Two of a racing quadcopter's four rotors turn anticlockwise seen from above. This is their propeller, a part that pilots break and replace often.

- Diameter 6 inches (152.4 mm).
- It takes 0.23 N m at 22,000 rpm, should give at least 14 N, and must bear 18 N. It must still pull at 100 km/h.
- It sits on a serrated metal face 13 mm across. An M5 shaft stands 15.5 mm above that face.
- A flanged lock nut, 7.1 mm high with an 11.8 mm flange, is tightened on top to 1 N m. All of the nut must find thread.
- Nothing may hang below the seating face.
- Gates, branches and grass are hit at speed.
- 3,000 a year, at a spare part's price.

A cheap part that gets hit wants a tough moulding, so I use polycarbonate, with hub and three blades in one shot.

At 57 mm radius the blade stands at 16.5°, a pitch of 106 mm. At 22,000 rpm that is 39 m/s, against the 28 m/s asked. Each blade weighs about 1.5 g, centred 35 mm out, and pulls with some 280 N. The root is 13.4 mm wide and at most 2.6 mm thick, about 25 mm² in section, so that is about 11 MPa. Lift adds roughly 30 MPa of bending about 20 mm out, where the blade has thinned to 1.8 mm.

The blade thins toward the tip, but no main wall goes under 0.9 mm, so that the mould fills. A short bevel brings the trailing edge to 0.4 mm.

The hub is 14.5 mm across and 7 mm high, which leaves 1.4 mm of thread above the nut. A ring 3.5 mm deep is cored from its top to avoid sink marks, with a rib at each blade. Hub and core have 1° of draft. The bore is 5.1 mm.

The model, in CadQuery:

```python
"""Propeller CCW."""

import math
import cadquery as cq

BLADES = 3
HUB_D = 14.5
HUB_H = 7
HUB_BORE = 5.1
DRAFT = 1
HUB_GROOVE, HUB_GROOVE_DEPTH, HUB_RIB = (4.1, 5.4), 3.5, 1.6  # radii of the cored ring in the hub's top, which a rib crosses at each blade
TRAILING_EDGE, LEAST_WALL = 0.4, 0.9
STATIONS = [(4.4, 11, 24, 3.3, 0, 3.5), (10, 13.4, 27, 2.6, 0, 3.8), (16, 16.4, 27, 2, 0, 4.2),
            (23, 18.4, 26, 1.7, 0, 4.5), (31, 18.8, 25, 1.6, 0, 4.6), (40, 17.8, 22.5, 1.5, 0, 4.6),
            (49, 16, 19, 1.3, -0.1, 4.5), (57, 13.8, 16.5, 1.2, -0.4, 4.4), (64, 11.4, 15, 1.1, -0.9, 4.3),
            (70, 8.8, 13.5, 1.1, -1.6, 4.2), (74, 6, 13, 1, -2.5, 4.1), (76, 3.4, 12.5, 1, -3.4, 4)]
FOIL_TAIL, FOIL_NOSE, CAMBER = [(0.08, 0), (0.24, 0.44), (0.46, 0.83)], [(0.68, 1), (0.87, 0.88), (0.97, 0.5), (1, 0)], 0.035


def polar(r, angle, about=(0, 0)):
    return about[0] + r * math.cos(math.radians(angle)), about[1] + r * math.sin(math.radians(angle))


def blade_section(station, hand):
    """Points (y, z) of the upper and lower face, from trailing to leading edge."""
    _, chord, angle, thickness, sweep, height = station
    walls = [(0, TRAILING_EDGE), *[(t, LEAST_WALL + share * (thickness - LEAST_WALL)) for t, share in FOIL_TAIL], *[(t, share * thickness) for t, share in FOIL_NOSE]]
    upper, lower = [], []
    for t, wall in walls:
        y, z = polar((t - 0.5) * chord, angle, (sweep, height))
        z += 4 * CAMBER * chord * t * (1 - t)
        half = wall / 2 / math.cos(math.radians(angle))
        upper.append((hand * y, z + half))
        lower.append((hand * y, z - half))
    return upper, lower


def blade(hand):
    wires = []
    for station in STATIONS:
        upper, lower = blade_section(station, hand)
        round_the_nose = upper + lower[-2::-1]
        section = cq.Workplane("YZ", origin=(station[0], 0, 0))
        wires.append(section.spline(round_the_nose, parameters=list(range(len(round_the_nose)))).close().val())
    return cq.Solid.makeLoft(wires)


hand = 1

rim = HUB_D / 2 - math.tan(math.radians(DRAFT)) * HUB_H / 2
hub = (
    cq.Workplane("XZ")
    .polyline([(0, 0), (rim, 0), (HUB_D / 2, HUB_H / 2), (rim, HUB_H), (0, HUB_H)])
    .close()
    .revolve(360, (0, 0, 0), (0, 1, 0))
)

one_blade = blade(hand)
blades = cq.Workplane("XY").polarArray(0, 0, 360, BLADES).eachpoint(lambda loc: one_blade.moved(loc))

groove = (
    cq.Sketch()
    .circle(HUB_GROOVE[1])
    .circle(HUB_GROOVE[0], mode="s")
    .parray(HUB_GROOVE[0], 0, 360, BLADES)
    .rect(HUB_GROOVE[0], HUB_RIB, mode="s")
    .reset()
    .vertices()
    .fillet(0.4)
    .reset()
)
cored_ring = (
    cq.Workplane("XY", origin=(0, 0, HUB_H))
    .placeSketch(groove)
    .extrude(-HUB_GROOVE_DEPTH, taper=DRAFT)
)
bore = cq.Workplane("XY").circle(HUB_BORE / 2).extrude(HUB_H)

result = hub.union(blades).cut(cored_ring).cut(bore)
```
